The insert is the insulating centre of a 16 A, 250 V socket: it guides the plug's pins into three contact sleeves. Datum: panel face z = 0, forward positive, socket axis; angles from 3 o'clock, anticlockwise.
- Plug: pins 5 at 30 and 150 degrees, 7 at 270, on a 17.5 circle. Its shroud needs a ring gap down to z = 8, round a centre 33.9 to 36.4 across. Socket rim z = 46.
- Housing: seat z = 5.5 in a 44.3 bore, 39.2 hole behind; keyway 6.5 wide, centred 22.5 below the axis. A 39 × 1.5 O-ring lies in a gland with its floor at z = 4.4.
- Sleeves, bands included: live 7.2 across, mouth z = 25; earth 9.4, mouth z = 34.5. Both must be free to float 0.45 at the mouth. Their shoulders, 10 and 12 across, pull forward at z = -4.
- Rear cover at z = -2, sockets 11.8 and 13.8. Three 2.9 thread-forming screws at radius 16, at 90, 210 and 330 degrees; full thread to z = 4.
- Pull 150 N.

Heat from the terminals and a steady screw load call for a stiff, flame-retardant plastic: PA6-GF30 V0, injection moulded.

A solid block would sink and warp, so this is a cup with a 1.6 wall and a 2 mm face, with a separate tube for each sleeve. The tubes are 1.1 thick at their rear ends, where the sleeves' shoulders bear, and enter the cover's sockets. Ribs join them to the wall.

Entry holes of 6 and 8 guide each pin to 0.5 in front of its sleeve. The live entries start in 12 mm counterbores, the earth entry in a cone. The centre tapers from 35.8 to 35.0.

A 43.8 base centres the insert and presses the O-ring, and a nose in the keyway sets its angle. The three bosses end at z = -1.9, just short of the cover, so the screws clamp the housing between them. Each has 5.9 of full thread for 50 N, about 1 MPa in shear.

The model, in CadQuery:

```python
"""Insert."""

import cadquery as cq
from math import cos, radians, sin, tan

DRAFT, BORE_DRAFT = 0.6, 0.5
SLOPE = tan(radians(DRAFT))
WALL = 2
ROOT_R = 0.6
SHOULDER = 5.5  # seat of the insert
RING_END = -2
GLAND_DEPTH = 1.1
RIM = 46
BORE_R = 22.5
KEY_AT = 22.5
LIVE, EARTH, CONTACT_R = 5, 7, 8.75
POLES = [(LIVE, 150), (LIVE, 30), (EARTH, 270)]
INSERT_R, INSERT_H, INSERT_EDGE, GAP_DEPTH = 17.5, 36.5, 1, 38
FLOOR = RIM - GAP_DEPTH
FACE = FLOOR + INSERT_H
MOUTH_D, MOUTH_DEPTH, EARTH_CONE = 12, 7.5, 1.8
DECK = FACE - MOUTH_DEPTH - 3  # back of the cups round the counterbores
BASE_R, NOSE_R, SPIGOT_R = 21.9, 3, 19.2  # the base alone centres the insert
GATE_FLAT = KEY_AT + NOSE_R - 1  # on the nose's tip: the gate's vestige stays clear of the keyway
BOSS_AT, BOSS_D, PILOT_D, PILOT_DEPTH = 16, 6, 2.5, 9
BOSS_END = RING_END + 0.1  # short of the cover, so that the screws clamp the housing's ring
INSERT_WALL, CUP_D, CUP_WEB, CENTRE_CORE_D = 1.6, 15.6, 13, 2.6
ENTRY = 1
CHAMBER = 4.2
TUBE = 6.4
COVER_BACK = RING_END - WALL
SETBACK = {LIVE: 19.5, EARTH: 10}  # behind the insert's face: earth makes first
EDGE = 0.3


def polar(r, angle, z=0):
    return (r * cos(radians(angle)), r * sin(radians(angle)), z)


def contact(angle, z=0):
    """A contact's place."""
    return polar(CONTACT_R, angle, z)


def between_contacts(r, z=0):
    return [polar(r, angle + 60, z) for _, angle in POLES]


def turned(*profile):
    """A solid of revolution about Z, from (r, z) corners."""
    return cq.Workplane("XZ").polyline(profile).close().revolve(360, (0, 0, 0), (0, 1, 0))


def drafted(d, root, tip, draft=DRAFT):
    """A round boss or hole of diameter d at its root, drafted toward its tip."""
    return turned((0, root), (d / 2, root), (d / 2 - abs(tip - root) * tan(radians(draft)), tip), (0, tip))


def web(angle, length, width, depth):
    """A drafted block from a contact's axis outward, hanging from the ceiling."""
    plane = cq.Plane(origin=contact(angle, ceiling), xDir=polar(1, angle), normal=(0, 0, -1))
    return cq.Workplane(plane).rect(length, width, centered=(False, True)).extrude(depth, taper=DRAFT)


def chamber_end(pin):
    """Where a sleeve's chamber meets its entry hole, which guides the pin up to the sleeve's mouth."""
    return FACE - SETBACK[pin] + 0.5


inside = 2 * (INSERT_R + INSERT_H * SLOPE - INSERT_WALL)
ceiling, foot = FACE - WALL, SHOULDER - GLAND_DEPTH
mouths = [angle for pin, angle in POLES if pin == LIVE]

# A cup with three tubes and three screw bosses joined to its wall
body = (
    drafted(2 * BASE_R, SHOULDER, FACE)
    .union(drafted(2 * SPIGOT_R, SHOULDER, foot))
    .cut(drafted(inside, foot, ceiling).edges(">Z").fillet(ROOT_R))
    .union(drafted(CUP_D, ceiling, DECK))
)
for angle in mouths:
    body = body.union(drafted(CUP_D, ceiling, DECK).translate(contact(angle)))
for angle in mouths:
    body = body.union(web(angle, CUP_D / 2, CUP_WEB, ceiling - DECK))
body = body.cut(drafted(CENTRE_CORE_D, DECK, ceiling))
for pin, angle in POLES:
    tube = drafted(pin + TUBE + 2 * (ceiling - COVER_BACK) * SLOPE, ceiling, COVER_BACK)
    body = body.union(tube.translate(contact(angle)))
    body = body.union(web(angle, INSERT_R - CONTACT_R, 3 if pin == LIVE else 10, ceiling - foot))
for place in between_contacts(BOSS_AT):
    boss = drafted(BOSS_D + 2 * (ceiling - BOSS_END) * SLOPE, ceiling, BOSS_END)
    body = body.union(boss.translate(place))

# Ring gap for the plug's shroud; the base's nose sits in the keyway
gap = (
    turned((INSERT_R + INSERT_H * SLOPE, FLOOR), (BORE_R, FLOOR), (BORE_R, FACE), (INSERT_R, FACE))
    .faces("<Z")
    .edges(cq.selectors.RadiusNthSelector(0))
    .fillet(ROOT_R)
)
body = body.cut(gap).edges(">Z").fillet(INSERT_EDGE)
body = body.union(drafted(2 * NOSE_R, SHOULDER, FLOOR).translate((0, -KEY_AT, 0)))
gate = cq.Plane(origin=(0, -GATE_FLAT, SHOULDER), xDir=(1, 0, 0), normal=(0, -1, SLOPE))
body = body.cut(cq.Workplane(gate).rect(4 * NOSE_R, 4 * NOSE_R).extrude(NOSE_R))

# Entries: counterbored for line and neutral, conical for earth
for angle in mouths:
    body = body.cut(drafted(MOUTH_D, FACE, FACE - MOUTH_DEPTH).translate(contact(angle)))
body = body.faces(">Z").edges(cq.selectors.RadiusNthSelector(0)).fillet(0.5)
for pin, angle in POLES:
    top, cone = (FACE - MOUTH_DEPTH, EDGE) if pin == LIVE else (FACE, EARTH_CONE)
    end, r = chamber_end(pin), (pin + ENTRY) / 2
    entry = turned((0, end), (r, end), (r + 0.1, top - cone), (r + cone, top), (0, top))
    chamber = drafted(pin + CHAMBER, COVER_BACK, end, BORE_DRAFT)
    body = body.cut(entry.translate(contact(angle))).cut(chamber.translate(contact(angle)))

# Pilot holes for the cover screws
for place in between_contacts(BOSS_AT, BOSS_END):
    body = body.cut(drafted(PILOT_D, 0, PILOT_DEPTH).translate(place))

result = body
```
